One side of a robot's wrist turns in a sealed 30 × 42 × 7 ball bearing, and this part holds that bearing in the fork's leg. Take the leg's outer face as zero, outward positive; it is the floor of a Ø82 pocket. The leg is 7 mm thick, with a Ø63 bore and six M4 threads on Ø71; a Ø4 gauge pin must also pass on that circle, halfway between two screws. The bearing lies from −5 to +2 mm on a journal that ends at +6. A turning Ø13 ring goes out through the middle to a belt pulley, whose hub starts at +10. With the wrist bent square, the roll drive's 140 N m over about 85 mm between bearings gives 1.65 kN here. Dry, dusty air. The yearly number is 400.

The bearing must run true with the leg's bore, so I turn the Ø63 spigot and the Ø42 seat in one chucking. Aluminium is enough: 1,650 N over 42 × 7 mm is 5.6 MPa.

The spigot goes 6 mm into the leg, and a Ø79 flange, 4 thick, takes six Ø4.5 holes and a seventh for the gauge pin. A Ø52 boss reaches 9 mm out, 1 mm short of the pulley's hub.

The seat is 13 mm deep. Its shoulder is 1 mm beyond the journal's end and 5 mm beyond the bearing, so the outer ring can slide along and doesn't fight the fixed bearing on the other leg. The last 2 mm narrow to Ø16, which clears the turning ring by 1.5 mm and covers the bearing.

The part in build123d (millimetres):

```python
"""Support cap. The origin is the wrist's centre: the leg's outer face lies at z = 50, and outward is up."""

import math
from typing import NamedTuple
from build123d import *

UP = (0, 0, 1)
CUT = Mode.SUBTRACT
FIT = 0.04  # play of a spigot, taken off the shaft
LEAD = 0.5  # lead-in chamfer of seats and spigots
PITCH = {3: 0.5, 4: 0.7, 5: 0.8, 6: 1, 8: 1.25, 10: 1.5, 12: 1.75, 16: 2}
CLEAR = {3: 3.4, 4: 4.5, 5: 5.5, 6: 6.6, 8: 9, 10: 11, 12: 13.5, 16: 18}


class Holes(NamedTuple):
    """A set of like holes: their mouths, the way the mouths face, and their sizes."""

    spots: list
    out: tuple
    d: float
    depth: float
    kind: str = "drill"  # drill, tap or ream
    through: bool = False
    sink: tuple = ()  # counterbore: diameter, depth
    fine: float = 0  # pitch, if not coarse

    @property
    def pitch(self):
        return self.fine or PITCH[self.d]

    @property
    def core(self):
        """Diameter of the drill."""
        return round(self.d - self.pitch + 0.01, 1) if self.kind == "tap" else self.d - 0.2 * (self.kind == "ream")

    @property
    def drilled(self):
        """Depth of the drill's full diameter."""
        return self.depth + (0 if self.through or self.kind == "drill" else 3 * self.pitch if self.kind == "tap" else 1.5)

    def seats(self, lift=0):
        """Where the heads of their screws bear."""
        rise = lift - (self.sink[1] if self.sink else 0)
        return [Plane(Vector(p) + Vector(self.out) * rise, z_dir=self.out).location for p in self.spots]

    def backs(self, lift=0):
        """The same, for screws that come from the other end."""
        return [Plane(Vector(p) - Vector(self.out) * (self.depth + lift), z_dir=-Vector(self.out)).location for p in self.spots]

    def threads(self):
        return [{"male": False, "d": self.d, "pitch": self.pitch, "from": list(p), "to": list(Vector(p) - Vector(self.out) * self.depth)} for p in self.spots]


def polar(r, angle):
    return r * math.cos(math.radians(angle)), r * math.sin(math.radians(angle))


def spaced(count, first=0):
    return [first + k * 360 / count for k in range(count)]


def circle_of(pcd, angles, z=0, place=Location()):
    return [tuple((place * Pos(*polar(pcd / 2, a), z)).position) for a in angles]


J5_OD = 79
J5_PCD = 71
J5_BODY = 63
J5_ZERO = 90
SUPPORT_BEARING = (30, 42, 7)
CAP_Y, CAP_BOSS, CAP_BORE = (44, 50, 54, 57, 59), 52, 16
CAP_HOLES = Holes(circle_of(J5_PCD, spaced(6), CAP_Y[2]), UP, CLEAR[4], CAP_Y[2] - CAP_Y[1], through=True)
CAP_ZERO = CAP_HOLES._replace(spots=circle_of(J5_PCD, [J5_ZERO], CAP_Y[2]))


def outline(points):
    """A polygon of (x, y, corner radius)."""
    with BuildSketch() as shape:
        Polygon(*[p[:2] for p in points], align=None)
        for x, y, radius in points:
            if radius:
                fillet(shape.vertices().sort_by_distance((x, y, 0))[0], radius)
    return shape.sketch


def turned(points, axis=Axis.Z):
    """A solid of revolution through (radius, place along the axis), each with a corner radius if it has one."""
    plane = Plane(axis.position, z_dir=axis.direction)
    profile = outline([(*p, 0)[:3] for p in points])
    return Solid.revolve((plane.location * Plane.XZ.location * profile).face(), 360, axis)


def drill(*sets):
    """Cuts sets of holes into the part that is being built. Threads are plain, at their major diameter."""
    cutters = []
    for holes in sets:
        steps = [*([holes.sink] if holes.sink else []), (holes.d, holes.depth), *([(holes.core, holes.drilled)] if holes.drilled > holes.depth else [])]
        tops = [0, *(depth for _, depth in steps)]
        hole = turned([(0, 0), *[(d / 2, -z) for (d, depth), top in zip(steps, tops) for z in (top, depth)], (0, -tops[-1])])
        cutters += [Plane(p, z_dir=holes.out).location * hole for p in holes.spots]
    add(cutters, mode=CUT)


def lathe_work(profile):
    outside, inside = profile
    return turned([*outside, *(inside[::-1] or [(0, outside[-1][1]), (0, outside[0][1])])])


def cap_profile():
    (y0, y1, y2, y3, y4), s, seat = CAP_Y, (J5_BODY - FIT) / 2, SUPPORT_BEARING[1] / 2
    outside = [(s - LEAD, y0), (s, y0 + LEAD), (s, y1), (J5_OD / 2, y1), (J5_OD / 2, y2), (CAP_BOSS / 2, y2), (CAP_BOSS / 2, y4 - LEAD), (CAP_BOSS / 2 - LEAD, y4)]
    return outside, [(seat + LEAD, y0), (seat, y0 + LEAD), (seat, y3), (CAP_BORE / 2, y3), (CAP_BORE / 2, y4)]


with BuildPart() as cap:
    add(lathe_work(cap_profile()))
    drill(CAP_HOLES, CAP_ZERO)

result = cap.part
```
